A heavy robot's hand tilts between two fork cheeks, 109 mm either side of the wrist centre. This body joins the tilt gearbox to the tool gearbox. Distances are from the wrist centre.

- Near side: gearbox flange 232, spigot 190 × 16, then 174 across to 31 deep, seated 66 out; twelve M8 on a 211 circle, 8 mm dowel to the rear.
- Far side: 140 × 20 bearing from 77 out, then an 8 mm seal.
- Front: gearbox flange 206, spigot 160 × 14, seated 140 ahead; twelve M8 on a 184 circle, 8 mm dowel to the far side.
- Between them: 55 × 20 bearing pair from 84 ahead, 0.5 mm shims, circlip. A 49 mm gear on its shaft passes in from the front.
- Fork crotch: 168 behind.
- 6 mm gauge pin: near side, 81 behind, 108 below.
- Two M10×1 grease points.
- Peak torque: 2,500 N m about tilt, 1,500 N m at the nose.
- Volume: 600 a year.

Two gearboxes at right angles and a support bearing must stay true to each other, so one A356 sand casting holds all three seats. It is cored hollow for the gears and their grease.

The near end is a drum of 152 mm radius, 16 mm clear of the crotch. Its rim shields the gearbox flange, and a ring core takes away metal behind it. Next to the drum, a shoulder 122 to 112 mm in radius surrounds the ends of the gearbox's screw threads. The rest of the cross barrel is only 88 mm in radius, tapering to leave about 15 mm round the far bearing.

At 2,500 N m the tilt gearbox loads each screw with 2,500 / 0.1055 / 12 = 2.0 kN. Their threads are 21 mm deep.

The nose matches the tool gearbox at 206 mm across. Its front wall is 35 mm thick, so the M8 threads can be 26 mm deep without opening the grease room. The two nearest the near side run out into the tilt gearbox's recess after 21 mm, which is still over 2.5 diameters; their screws must reach no deeper. Behind the small bearing pair a 51 mm bore lets the gear through.

CAD program (CadQuery, mm):

```python
"""Tilting body."""

import math
import cadquery as cq

STOCK = 3
DRAFT = 1.5
PLAY = 0.04  # comes off a spigot or a shaft in a locating fit
EASY = 0.13  # the play of a large spigot in a milled bore
FIRM = 0.012  # goes on to a bearing's journal, k5, or comes off its bore, M6
SHIM = 0.5  # one on each side of a mitre gear's bearing pair; trading thickness between the two sets the mesh
CLIP_PLAY = 0.15  # of a circlip in its groove; the shims take it up
DOWEL, DOWEL_LENGTH, REAM, ZERO_PIN = 8, 20, 0.02, 6  # ISO 2338; under size of their holes; the gauge pin that zeroes each axis
PITCH = {8: 1.25}
PORT, PORT_PITCH = 10, 1  # grease ports M10x1
DOWN = (0, 0, -1)
NEAR = (0, -1, 0)
FAR = (0, 1, 0)
REAR = (1, 0, 0)
FRONT = (-1, 0, 0)

# two-stage cycloidal reducers; "bolts" is the bolt circle of the case, "out" the height of the carrier's face
REDUCER_5 = {"flange": 232, "spigot": 190, "back": 31, "out": 41, "bolts": 211}
REDUCER_6 = {"spigot": 160, "back": 14, "bolts": 184}
BEARINGS = {"6920": (100, 140, 20), "7907 DB": (35, 55, 20)}
BORE_CLIPS = {55: (58, 2, 2.15)}  # DIN 472
FORK_Y = 109
DRUM_R, DRUM_Y, DRUM_BACK, BARREL_R = 152, 105, -56, 88
NOSE_R, NOSE = 103, 140
NOSE_WALL = 35
SEAT_5_Y = -(FORK_Y - 2 - REDUCER_5["out"])
SUPPORT_Y, NOSE_BEARING = 77, 84
ZERO_5 = (81, -108)


def face(out, x=0, y=0, z=0):
    """A face of a piece, by its outward normal and a point."""
    x_dir = FAR if abs(out[0]) > 0.9 else REAR
    return cq.Plane(cq.Vector(x, y, z), cq.Vector(*x_dir), cq.Vector(*out))


def polar(radius, angle):
    return radius * math.cos(math.radians(angle)), radius * math.sin(math.radians(angle))


def bolt_spots(circle, count=12):
    """A bolt circle that straddles its dowel, which stands at the angle 0."""
    return [polar(circle / 2, 360 * (k + 0.5) / count) for k in range(count)]


def slope(height):
    return abs(height) * math.tan(math.radians(DRAFT))


def outline(sketch, points):
    """A closed wire through corners (x, y); a third number rounds the corner."""
    corners = zip(points[-1:] + points[:-1], points, points[1:] + points[:1])
    for i, (before, corner, after) in enumerate(corners):
        here, size = cq.Vector(*corner[:2]), corner[2] if len(corner) > 2 else 0
        start = here
        if size:
            back, on = ((cq.Vector(*p[:2]) - here).normalized() for p in (before, after))
            half = back.getAngle(on) / 2
            reach = size / math.tan(half)
            start, end = here + back * reach, here + on * reach
            middle = here + (back + on).normalized() * (size / math.sin(half) - size)
        sketch = sketch.lineTo(start.x, start.y) if i else sketch.moveTo(start.x, start.y)
        if size:
            sketch = sketch.threePointArc((middle.x, middle.y), (end.x, end.y))
    return sketch.close()


def spin(profile, on):
    """Revolves a profile of (radius, height) corners about the normal of a face."""
    plane = cq.Plane(on.origin, on.xDir, on.xDir.cross(on.zDir))
    return outline(cq.Workplane(plane), profile).revolve(360, (0, 0, 0), (0, 1, 0))


def side_view(sketch, y0, y1):
    """Extrudes an (x, z) sketch from y0 to y1; with the draft it narrows on the way."""
    start = sketch.val()
    end = start.offset2D(-slope(y1 - y0), "intersection")[0]
    solid = cq.Solid.makeLoft([start.translate(cq.Vector(0, y0, 0)), end.translate(cq.Vector(0, y1, 0))])
    return cq.Workplane(obj=solid)


def holes(where, spots, d, depth, pitch=0, reamed=False, runout=0):
    """Like holes in one face, with the drill's point; depth is that of the full diameter or of the thread."""
    drill = round(d - (pitch or reamed * 0.3) + 0.001, 1)
    drill_depth = depth + 3 * pitch + runout  # drilled beyond the tap or the reamer
    profile = [(0, STOCK), (d / 2, STOCK), (d / 2, -depth)]
    if drill < d:
        profile.append((drill / 2, -depth))
    if drill_depth > depth:
        profile.append((drill / 2, -drill_depth))
    profile.append((0, -drill_depth - drill / 2 / math.tan(math.radians(70))))
    bit = cq.Workplane("XZ").polyline(profile).close().revolve(360, (0, 0, 0), (0, 1, 0)).val()
    return cq.Workplane(where).pushPoints(spots).eachpoint(lambda loc: bit.moved(loc), True)


def tapped(where, spots, size, depth):
    return holes(where, spots, size, depth, PITCH[size])


def dowel_seat(where, circle):
    """The hole that a dowel is pressed into."""
    return holes(where, [polar(circle / 2, 0)], DOWEL - REAM, DOWEL_LENGTH / 2, reamed=True, runout=2)


def seat(where, d, rise, fit=False, lead=0.5):
    """A round milled face or bore, from the face up to rise; a fit is finished to size, with a lead-in at the top."""
    mouth = [(d / 2, rise - lead), (d / 2 + lead, rise)] if fit else [(d / 2, rise)]
    return spin([(0, 0), (d / 2, 0), *mouth, (0, rise)], where)


def clip_groove(where, bore):
    return seat(where, BORE_CLIPS[bore][0], BORE_CLIPS[bore][2])


def pilot(d):
    """A milled bore for the h7 spigot of a bought unit."""
    return d + EASY - PLAY


def bearing_seat(where, name, rise):
    return seat(where, BEARINGS[name][1] - FIRM, rise, fit=True)


def tilt_outside():
    drum = spin([(0, -DRUM_Y), (DRUM_R - slope(DRUM_Y + DRUM_BACK), -DRUM_Y, 3), (DRUM_R, DRUM_BACK),
                 (122, DRUM_BACK + 6, 8), (112, -22, 10), (BARREL_R, -22, 6), (BARREL_R, 0),
                 (BARREL_R - slope(DRUM_Y), DRUM_Y, 4), (0, DRUM_Y)], face(FAR))
    nose = spin([(0, 10), (70, 10), (NOSE_R, 60, 40), (NOSE_R, NOSE + STOCK), (0, NOSE + STOCK)], face(FRONT))
    beyond = cq.Workplane("XY").box(100, 400, 400).translate((-NOSE - STOCK - 50, 0, 0))

    # pad for the grease ports
    x0, x1 = 70, BARREL_R + 2
    pad = side_view(outline(cq.Workplane("XZ"), [(x0, -16, 4), (x1, -16, 4), (x1, 16, 4), (x0, 16, 4)]), 0, 64)

    small, large, step = 121, DRUM_R - 12, -60
    z_small, z_large = math.sqrt(small**2 - step**2), math.sqrt(large**2 - step**2)
    pocket = (
        cq.Workplane("XZ")
        .moveTo(step, -z_large)
        .threePointArc((large, 0), (step, z_large))
        .lineTo(step, z_small)
        .threePointArc((-small, 0), (step, -z_small))
        .close()
    )
    return drum.union(nose).cut(beyond).union(pad).cut(side_view(pocket, -DRUM_Y - 1, SEAT_5_Y - STOCK))


def tilt_room():
    bore, support = REDUCER_5["spigot"] / 2 - STOCK, BEARINGS["6920"][1] / 2 - 5
    back = SEAT_5_Y + REDUCER_5["back"] + 2
    drum = spin([(0, SEAT_5_Y - 20), (bore, SEAT_5_Y - 20), (bore, back, 2), (79, back, 4), (77, SUPPORT_Y - 8, 4),
                 (support, SUPPORT_Y - 8), (support, DRUM_Y + 20), (0, DRUM_Y + 20)], face(FAR))
    nose = spin([(0, 30), (68, 30), (NOSE_R - 9, 66, 25), (NOSE_R - 9, NOSE - NOSE_WALL), (0, NOSE - NOSE_WALL)], face(FRONT))
    nose = nose.intersect(cq.Workplane("XY").box(400, 87, 400, centered=(True, False, True)).translate((0, -25, 0)))
    wall = spin([(0, NOSE_BEARING - 8), (34, NOSE_BEARING - 8), (34, NOSE_BEARING + 6), (42, NOSE - NOSE_WALL, 5),
                 (NOSE_R, NOSE - NOSE_WALL), (NOSE_R, NOSE + 5), (0, NOSE + 5)], face(FRONT))
    floor = NOSE - REDUCER_6["back"] - 2
    mouth = REDUCER_6["spigot"] / 2 - STOCK
    shaft = spin([(0, 40), (23, 40), (23, floor), (mouth, floor), (mouth, NOSE + 20), (0, NOSE + 20)], face(FRONT))
    return drum.union(nose).cut(wall).union(shaft)


CASE_5, CASE_6 = face(NEAR, y=SEAT_5_Y), face(FRONT, -NOSE)
TOOLING = face(NEAR, y=SEAT_5_Y - STOCK)
PORTS = cq.Plane(cq.Vector(BARREL_R + 2, 0, 0), cq.Vector(*DOWN), cq.Vector(*polar(1, DRAFT), 0))

# a casting: its outer body less its cores, then the machined features
body = tilt_outside().cut(tilt_room())
body = body.cut(holes(TOOLING, [polar(130, a) for a in (-104, -72, 0, 72, 104)], 9, 20))

# reducer 5
body = (
    body.cut(seat(CASE_5, REDUCER_5["flange"] + 4, 6))
    .cut(seat(face(NEAR, y=SEAT_5_Y + 18), pilot(REDUCER_5["spigot"]), 18, fit=True))
    .cut(tapped(CASE_5, bolt_spots(REDUCER_5["bolts"]), 8, 21))
    .cut(dowel_seat(CASE_5, REDUCER_5["bolts"]))
    .cut(holes(TOOLING, [ZERO_5], ZERO_PIN, 20, reamed=True))
)

# support
body = body.cut(bearing_seat(face(FAR, y=SUPPORT_Y), "6920", DRUM_Y - SUPPORT_Y))

# nose
body = (
    body.cut(seat(CASE_6, 270, 6))
    .cut(seat(face(FRONT, -NOSE + REDUCER_6["back"] + 1), pilot(REDUCER_6["spigot"]), REDUCER_6["back"] + 1, fit=True))
    .cut(seat(face(FRONT, -NOSE_BEARING + 9), 51, 50))
    .cut(bearing_seat(face(FRONT, SHIM - NOSE_BEARING), "7907 DB", NOSE - REDUCER_6["back"] - 2 - NOSE_BEARING + SHIM))
    .cut(clip_groove(face(FRONT, CLIP_PLAY - NOSE_BEARING - 20 - SHIM), 55))
    .cut(tapped(CASE_6, bolt_spots(REDUCER_6["bolts"]), 8, 26))
    .cut(dowel_seat(CASE_6, REDUCER_6["bolts"]))
)

# grease ports, tapped through
result = body.cut(holes(PORTS, [(0, 16), (0, 48)], PORT, 13 + 2.5 * PORT_PITCH, PORT_PITCH))
```
